Beside the standing driver a padded guard arm swings out on an upright post. Design the hinge sleeve that turns on the post.

The post measures 24.92 mm in diameter. Between its lower shoulder and the washer on top there are 119.3 mm. Welded to the sleeve are a locking plate 12.7 mm thick at its foot, an arm 63.5 mm high at its top, and a 6.35 mm gusset just under the arm. Plate and gusset will be bored to suit your outside diameter.

The arm reaches 480 mm from the post. A driver may lean on its end with 500 N. The guard is swung by hand through 90° a few times per shift and must not rattle. It lives on damp docks. Quantity: 600 a year.

Leaning on the arm tips the sleeve on its post with 240 N m. Length helps most here, so the sleeve uses nearly all of the height: 119 mm, with 0.3 mm left to turn freely. The edge pressure in the bore is then about 6 × 240 N m / (25 × 119²), or 4 MPa. That is low enough for steel on steel, greased and moved by hand, so there is no bush.

It is turned from S235 tube with an outside diameter of 38.1 mm. The wall of 6.5 mm takes three welds without burning through. The bore is left about 0.3 mm small until plate, gusset and arm are welded on, because the welds draw it in and could use up its clearance. Only then is it reamed to 25 mm over its full length, which leaves 0.08 mm on the post and keeps the arm from rattling. It is masked when the guard is painted. Small chamfers at the foot of the bore and on the upper outside edge ease assembly and handling.

The part in build123d (millimetres):

```python
"""Guard sleeve."""

from build123d import *

LEAD_IN = 0.8
UP = (0, 0, 1)
DOWN = (0, 0, -1)
DECK_TOP = 730
GUARD_TOP = 855
POST_D = 25
POST_STEP = 3
SLEEVE_D = 38.1


def at(point, axis=UP, x_dir=None):
    """The place whose z runs along axis through point."""
    return Location(Plane(origin=point, z_dir=axis, x_dir=x_dir))


def rod(d, z0, z1, place=Location(), mode=Mode.ADD):
    with Locations(place * Location((0, 0, (z0 + z1) / 2))):
        Cylinder(d / 2, abs(z1 - z0), mode=mode)


def bore(d, z0, z1, place=Location()):
    rod(d, z0, z1, place, Mode.SUBTRACT)


def lead_in(part, *rims, size=LEAD_IN):
    """Chamfers the round edges given as (diameter, z)."""
    rounds = part.edges().filter_by(GeomType.CIRCLE)
    chamfer([e for e in rounds for d, z in rims if abs(2 * e.radius - d) < 0.01 and abs(e.arc_center.Z - z) < 0.01], size)


def drilled(d, spots, depth, along=DOWN, **more):
    """Through holes that start at spots."""
    return [dict(at=p, along=along, d=d, depth=depth, **more) for p in spots]


def holes(table):
    for h in table:
        place = at(h["at"], h["along"])
        bore(h["d"], 0, h["depth"], place)
        if h.get("blind") and "pitch" in h:
            bore(h["d"] - h["pitch"], 0, h["depth"] + 3 * h["pitch"], place)
        if "countersink" in h:
            with Locations(place):
                Cone(h["countersink"] / 2, 0, h["countersink"] / 2, align=(Align.CENTER, Align.CENTER, Align.MIN), mode=Mode.SUBTRACT)


SLEEVE_L = GUARD_TOP - DECK_TOP - POST_STEP - 3
SLEEVE_HOLES = drilled(POST_D, [(0, 0, 0)], SLEEVE_L, UP, ream=True)

with BuildPart() as p:
    rod(SLEEVE_D, 0, SLEEVE_L)
    holes(SLEEVE_HOLES)
    lead_in(p, (POST_D, 0), (SLEEVE_D, SLEEVE_L))

result = p.part
```
